A vertical riser tube, 16 mm outside, has to be joined to the top of a horizontal copper tube of 22 mm outside diameter that carries coolant at 6.9 bar. Measured up from the horizontal tube's axis, the riser steps down to a 14 mm pilot at 13 mm, and the pilot runs on into the tube's wall. This part holds the riser upright and seals the joint. The worst load is 70 N pushed backwards at a point 114 mm above the axis and 119.5 mm to one side. The riser is clear of other branches up to 45 mm above the axis. The yearly need is 1,000.

The push both bends and twists the joint, so the riser needs a long seat and a broad root. I turn the part from copper and mill a saddle of 11.05 mm radius to fit the tube, with 0.05 mm for brazing filler.

The riser sits in a 16.1 mm bore, 16 mm deep, whose floor meets its step 13 mm above the axis. Below that, a 14.1 mm hole passes the pilot. The neck is 18 mm across. At the top of the tube it sees 7.2 N m of bending and 8.4 N m of twist; on 357 and 714 mm³ that combines to 29 N/mm², against about 60 for soft copper, without counting the pilot inside.

A 3 mm blend flares the neck onto the tube. It is drawn to run out just under the tube's skin, so the saddle's edge keeps some thickness. A round bead, 21 mm across, sits behind the mouth.

CAD program (FreeCAD, mm):

```python
"""Riser socket."""

import math

import FreeCAD as App
import Part
from FreeCAD import Vector

HEADER_D = 22
RISER_D = 16
GAP = 0.1  # capillary play of a brazed seat, on the diameter
LEAD = 0.2
BLEND = 3  # radius from neck to run
BEAD_R, BEAD_AT, BEAD_ROOT = 2.5, 4.5, 1.5  # the bead's section, its place behind the mouth, its root
LIP = 1  # wall of a socket's mouth
BLEND_SINK = 0.2  # the blend runs out this far under the header's skin
RISER_SOCKET = dict(neck=18, reach=29, pilot=14, tube=RISER_D, depth=16)


def beaded_neck(neck, tube_d, mouth):
    """A neck from z = 0 up to the mouth for a tube, with a round bead just behind the lip."""
    bead = mouth - BEAD_AT
    bead_x = tube_d / 2
    lip_x = bead_x + LIP

    # centre of the root's arc, tangent to the neck and to the bead
    root_x = neck / 2 + BEAD_ROOT
    root_z = bead - math.sqrt((BEAD_R + BEAD_ROOT) ** 2 - (root_x - bead_x) ** 2)
    share = BEAD_R / (BEAD_R + BEAD_ROOT)
    root_end = Vector(bead_x + share * (root_x - bead_x), 0, bead + share * (root_z - bead))
    half_turn = math.acos((root_x - bead_x) / (BEAD_R + BEAD_ROOT)) / 2
    root_mid = Vector(root_x - BEAD_ROOT * math.cos(half_turn), 0, root_z + BEAD_ROOT * math.sin(half_turn))

    foot = Vector(0, 0, 0)
    neck_foot = Vector(neck / 2, 0, 0)
    root_start = Vector(neck / 2, 0, root_z)
    bead_end = Vector(lip_x, 0, bead + math.sqrt(BEAD_R**2 - LIP**2))
    lip_end = Vector(lip_x, 0, mouth)
    top = Vector(0, 0, mouth)

    profile = Part.Wire([
        Part.makeLine(foot, neck_foot),
        Part.makeLine(neck_foot, root_start),
        Part.Arc(root_start, root_mid, root_end).toShape(),
        Part.Arc(root_end, Vector(bead_x + BEAD_R, 0, bead), bead_end).toShape(),
        Part.makeLine(bead_end, lip_end),
        Part.makeLine(lip_end, top),
        Part.makeLine(top, foot),
    ])
    return Part.Face(profile).revolve(Vector(0, 0, 0), Vector(0, 0, 1), 360)


def cylinder_along_x(radius, length):
    """A cylinder along x, centred on the origin."""
    cylinder = Part.makeCylinder(radius, length, Vector(0, 0, -length / 2))
    return cylinder.rotated(Vector(0, 0, 0), Vector(0, 1, 0), 90)


def saddle(neck, reach, pilot, tube, depth):
    """A neck along z that flares onto the header, which lies along x. reach: from the header's axis to the mouth."""
    run = cylinder_along_x(HEADER_D / 2 - BLEND_SINK, 2 * HEADER_D)
    header = cylinder_along_x((HEADER_D + GAP) / 2, 3 * HEADER_D)
    seat_r = (tube + GAP) / 2
    seat = Part.makeCylinder(seat_r, depth, Vector(0, 0, reach - depth))
    passage = Part.makeCylinder((pilot + GAP) / 2, reach)
    lead = Part.makeCone(seat_r, seat_r + LEAD, LEAD, Vector(0, 0, reach - LEAD))

    body = beaded_neck(neck, tube, reach).cut(seat).fuse(run).removeSplitter()

    # the curve where the neck meets the run
    seam = [edge for edge in body.Edges if isinstance(edge.Curve, Part.BSplineCurve)]
    body = body.makeFillet(BLEND, seam)

    return body.cut(header).cut(passage).cut(lead)


result = saddle(**RISER_SOCKET)
Part.show(result)
```
